A strain wave gear set sits in the eye of a robot's forearm. Its cover must hold the fixed toothed ring, carry the input shaft's bearing and keep the grease in. Distances run outward from the eye's face.

- Eye: H7 bore of 78 mm, free from -7 to 0, with twelve M3 threads on an 85 mm circle. A recess 92 mm across surrounds it.
- Toothed ring: 70 mm outside, 7.5 mm thick, outer face at +6.5, with twelve M3 screws on a 62 mm circle that come from inside.
- A flexible cup of 50.4 mm turns inside the ring and ends level with its face.
- Input bearing 6801-2RS, 12 x 21 x 5 mm, sealed on both sides, from +14.5 to +19.5. Its outer ring is bedded in retaining compound.
- A pulley turns beyond +21.

Peak torque on the ring is 74 N m. Yearly need: 300.

Ring, shaft bearing and eye must share one axis, so all three seats are on one turned piece.

A spigot of 77.98 mm enters the eye by 7 mm, with an O-ring groove round it. Inside it a 70 mm bore takes the toothed ring against a floor at +6.5. Under the groove the wall is still 2.4 mm.

Twelve M3 threads, 7.5 mm deep, hold the ring. At 74 N m each carries 74 / 0.031 / 12 = 200 N. Twelve more screws pass through a flange 91 mm across and 4 mm thick, with 145 N each.

The floor is relieved by 2 mm inside a 54 mm circle, so the cup's edge runs free. A central boss holds the bearing in a 21.02 mm seat behind a small lip. It ends at +20.5, half a millimetre short of the pulley.

6061-T6 is light at the arm's far end and turns quickly from bar.

The part in build123d (millimetres):

```python
"""J5 input cover. z runs outward, and the eye's face is at z = 66."""

import math
from typing import NamedTuple
from build123d import *

LEAD = 0.5  # lead-in chamfer of seats and spigots
PILOT_FIT = 0.01  # the cover's h6 spigot is this much under the eye's H7 bore, on the radius
RING_PLAY = 0.02
PITCH = {3: 0.5, 4: 0.7, 5: 0.8, 6: 1, 8: 1.25, 10: 1.5, 12: 1.5, 16: 1.5, 25: 1.5, 32: 1.5, 50: 1.5}
CLEARANCE = {3: 3.4, 4: 4.5, 5: 5.5, 6: 6.6, 8: 9, 10: 11, 16: 18}
GLAND_WIDTH = 2.75
GLAND_DEPTH = 1.55
DRILL_POINT = 0.3  # of a 118 degree drill, in diameters


def polar(radius, angle, centre=(0, 0)):
    return (centre[0] + radius * math.cos(math.radians(angle)), centre[1] + radius * math.sin(math.radians(angle)))


def circle(across, count, centre=(0, 0), start=None):
    """A bolt circle; it straddles its axes unless a start angle is given."""
    start = 180 / count if start is None else start
    return [polar(across / 2, start + 360 * k / count, centre) for k in range(count)]


def point(way, level, spot=(0, 0)):
    """A spot is (y, z) on a face across X, (x, z) across Y, and (x, y) across Z."""
    return {"X": (level, *spot), "Y": (spot[0], level, spot[1]), "Z": (*spot, level)}[way[1]]


def sign(way):
    return 1 if way[0] == "+" else -1


def on(way, level, spot=(0, 0)):
    """The place on a face that looks along way, with its own z pointing out of that face."""
    return Plane(point(way, level, spot), x_dir=(0, 1, 0) if way[1] == "X" else (1, 0, 0), z_dir=point(way, sign(way))).location


class Cut(NamedTuple):
    kind: str
    name: str
    way: str  # the tool comes from this side
    top: float
    floor: float
    size: object
    spots: list
    lead: float = 0
    cored: float = 0  # the hole that is there before this cut
    through: bool = False
    sunk: float = 0  # the lead-in begins this far below the top


def drilled(name, way, top, floor, d, spots, through=True):
    return Cut("drill", name, way, top, floor, d, spots, through=through)


def tapped(name, way, top, floor, d, spots, through=False):
    return Cut("tap", name, way, top, floor, d, spots, through=through)


def pilot_depth(cut):
    """A blind thread is drilled two pitches deeper than it is tapped."""
    return abs(cut.top - cut.floor) + (0 if cut.through else 2 * PITCH[cut.size])


def hollow_of(cut):
    """What one cut takes away, below z = 0."""
    depth = abs(cut.top - cut.floor)
    with BuildPart() as tool:
        if cut.kind in ("face", "pocket"):
            with BuildSketch():
                RectangleRounded(*cut.size) if cut.kind == "pocket" else Rectangle(*cut.size)
            extrude(amount=-depth)
        else:
            r = cut.size / 2
            mouth = [(r + cut.lead, -level) for level in sorted({0, cut.sunk})]
            wall = [*mouth, (r, -cut.sunk - cut.lead)] if cut.lead else [(r, 0)]
            end = [(0, -depth - DRILL_POINT * cut.size * (cut.name == "zero hole"))]
            if cut.kind == "tap" and not cut.through:
                core = r - PITCH[cut.size] / 2
                end = [(core, -depth), (core, -pilot_depth(cut)), (0, -pilot_depth(cut))]
            revolve(flat([(0, 0), *wall, (r, -depth), *end], Plane.XZ), Axis.Z)
    return tool.part


def machine(cuts):
    """Takes the cuts out of the part that is being built."""
    for cut in cuts:
        tool = hollow_of(cut)
        with Locations(*[on(cut.way, cut.top, spot) for spot in cut.spots]):
            add(tool, mode=Mode.SUBTRACT)


def outline(corners, inset=0):
    """A closed wire through corners (u, v) or (u, v, radius), drawn in by inset."""
    places = [Vector(c[0], c[1]) for c in corners]
    turn = math.copysign(1, sum(a.cross(b).Z for a, b in zip(places, places[1:] + places[:1])))
    runs = []
    for k, here in enumerate(places):
        come, go = (here - places[k - 1]).normalized(), (places[(k + 1) % len(places)] - here).normalized()
        bend = math.atan2(come.cross(go).Z, come.dot(go))
        inward = Vector(-(come + go).Y, (come + go).X).normalized() * turn
        here = here + inward * (inset / math.cos(bend / 2))
        if len(corners[k]) < 3:
            runs.append([here])
            continue
        hand = math.copysign(1, bend * turn)
        r = max(corners[k][2] - hand * inset, 0.5)
        reach = r * math.tan(abs(bend) / 2)
        runs.append([here - come * reach, here + inward * (hand * r * (1 / math.cos(bend / 2) - 1)), here + go * reach])
    edges = []
    for run, after in zip(runs, runs[1:] + runs[:1]):
        if len(run) == 3:
            edges.append(Edge.make_three_point_arc(*run))
        if (after[0] - run[-1]).length > 1e-6:
            edges.append(Edge.make_line(run[-1], after[0]))
    return Wire(edges)


def flat(corners, plane=Plane.XY):
    return plane * Face(outline(corners))


def oblong(u0, u1, v0, v1, r=0):
    return [(u, v, r) if r else (u, v) for u, v in ((u0, v0), (u1, v0), (u1, v1), (u0, v1))]


def spun(profile, axis="Z", spot=(0, 0)):
    """The body of a profile (radius, level) about an axis through a spot."""
    return on("+" + axis, 0, spot) * Solid.revolve(flat(profile, Plane.XZ), 360, Axis.Z)


def broken(profile, size=LEAD):
    """A turned profile with its square outside corners chamfered."""
    places = [Vector(*p) for p in profile]
    turn = math.copysign(1, sum(a.cross(b).Z for a, b in zip(places, places[1:] + places[:1])))
    out = []
    for k, here in enumerate(places):
        come, go = here - places[k - 1], places[(k + 1) % len(places)] - here
        if here.X and come.normalized().cross(go.normalized()).Z * turn > 0.99 and min(come.length, go.length) > 2.5 * size:
            out += [tuple(here - come.normalized() * size)[:2], tuple(here + go.normalized() * size)[:2]]
        else:
            out.append(profile[k])
    return out


def turned(profile, cuts=()):
    with BuildPart() as piece:
        revolve(flat(profile, Plane.XZ), Axis.Z)
        machine(cuts)
    return piece.part


FORK_GAP = 49
NEAR_BEARING = (60, 78, 10)
J5_COVER_FACE, J5_COVER_SCREWS = 66, circle(85, 12)
INPUT_BEARING = (12, 21, 5)
COVER_LID, INPUT_BEARING_LEVEL, WRIST_BELT_LEVEL = 83, 80.5, 87
COVER_BOSS = [(14, COVER_LID), (14, WRIST_BELT_LEVEL - 0.5), (9.3, WRIST_BELT_LEVEL - 0.5), (9.3, INPUT_BEARING_LEVEL + INPUT_BEARING[2]), ((INPUT_BEARING[1] + RING_PLAY) / 2, INPUT_BEARING_LEVEL + INPUT_BEARING[2])]
CUP_LENGTH = 21.5
SPLINE_D = 70
SPLINE_SCREWS = circle(62, 12)
CUP_LEVEL = 51
SPLINE_FACE = CUP_LEVEL + CUP_LENGTH
NEAR_BEARING_END = FORK_GAP + NEAR_BEARING[2]
J5_COVER_FLANGE, J5_COVER_SPIGOT = J5_COVER_FACE + 4, NEAR_BEARING[1] / 2 - PILOT_FIT
J5_COVER = broken([(37, NEAR_BEARING_END), (J5_COVER_SPIGOT, NEAR_BEARING_END), (J5_COVER_SPIGOT, J5_COVER_FACE), (45.5, J5_COVER_FACE), (45.5, J5_COVER_FLANGE), (39, J5_COVER_FLANGE), (39, COVER_LID - 2), (37, COVER_LID),
                   *COVER_BOSS, (COVER_BOSS[-1][0], SPLINE_FACE + 2), (27, SPLINE_FACE + 2), (27, SPLINE_FACE), (SPLINE_D / 2, SPLINE_FACE), (SPLINE_D / 2, NEAR_BEARING_END + 1)], 0.3)
J5_COVER_GROOVE = (NEAR_BEARING[1] - 2 * GLAND_DEPTH, NEAR_BEARING_END + 1.5, NEAR_BEARING_END + 1.5 + GLAND_WIDTH)  # for an O-ring: diameter, from, to
J5_COVER_CUTS = [drilled("screw holes", "-Z", J5_COVER_FACE, J5_COVER_FLANGE, CLEARANCE[3], J5_COVER_SCREWS), tapped("spline screws", "-Z", SPLINE_FACE, SPLINE_FACE + 7.5, 3, SPLINE_SCREWS)]
profile = J5_COVER
groove = J5_COVER_GROOVE
cuts = J5_COVER_CUTS

with BuildPart() as piece:
    add(turned(profile, cuts))
    add(spun(oblong(groove[0] / 2, groove[0], *groove[1:])), mode=Mode.SUBTRACT)

result = piece.part
```
